Six free-running wheels of a rail camera dolly each need a hub between tyre and bearings, 120 hubs a year. From the wheel's middle plane, two sealed 6001 bearings (12 × 28 × 8) have their outer faces at ±24 mm, with a Ø17 spacer between their inner rings; the bogie's plates stand at ±27 mm. The polyurethane tyre is Ø120 × 48 and is bored to suit the hub, on which it is bonded. It needs at least 6 mm of material under its groove, whose bottom has a radius of 47.2 mm, and a positive stop that sets its place along the axle. A wheel bears up to 140 N and turns at 610 rpm, in rain.

The tyre's groove leaves a hub radius of at most 41 mm. I take Ø80, which keeps 7 mm of polyurethane under the groove, and make the hub 48 mm wide, as wide as the tyre.

It is turned from 6061 billet. Each face has a bearing seat 8 mm deep at Ø27.98, a light press on the Ø28 ring. Between them the bore narrows to Ø24: that gives each outer ring a 2 mm shoulder and clears the spacer.

At one face the outside steps down to Ø76 over the last 3 mm. A lip in the tyre meets this step, so the tyre is pushed on until it stops and needs no jig while the bond sets.

I leave the body solid. It weighs about 0.58 kg, more than 140 N needs, but lightening pockets would add a milling operation to every hub. The outside is anodised.

The part in CadQuery (millimetres):

```python
"""Wheel hub."""

import cadquery as cq

LEAD = 0.5  # lead-in chamfer of bores and shaft ends
PRESS = 0.02  # grip of a seat on a bearing or bush
WHEEL_W = 48
HUB_D = 80
WHEEL_BEARING = (12, 28, 8, 17)  # 6001: bore, outside, width, inner ring's rim

HALF_W, SEAT_R, BEARING_W = WHEEL_W / 2, (WHEEL_BEARING[1] - PRESS) / 2, WHEEL_BEARING[2]
HUB_STEP_R, HUB_STEP = HUB_D / 2 - 2, HALF_W - 3  # the shoulder that the tread stops on

web = SEAT_R - 2
shoulder = [(HUB_D / 2, HUB_STEP - LEAD), (HUB_D / 2 - LEAD, HUB_STEP), (HUB_STEP_R, HUB_STEP), (HUB_STEP_R, HALF_W)]
hub_section = [
    (SEAT_R + LEAD, -HALF_W),
    (HUB_D / 2, -HALF_W),
    *shoulder,
    (SEAT_R + LEAD, HALF_W),
    (SEAT_R, HALF_W - LEAD),
    (SEAT_R, HALF_W - BEARING_W),
    (web, HALF_W - BEARING_W),
    (web, BEARING_W - HALF_W),
    (SEAT_R, BEARING_W - HALF_W),
    (SEAT_R, LEAD - HALF_W),
]

result = cq.Workplane("XZ").polyline(hub_section).close().revolve(360, (0, 0, 0), (0, 1, 0))
```
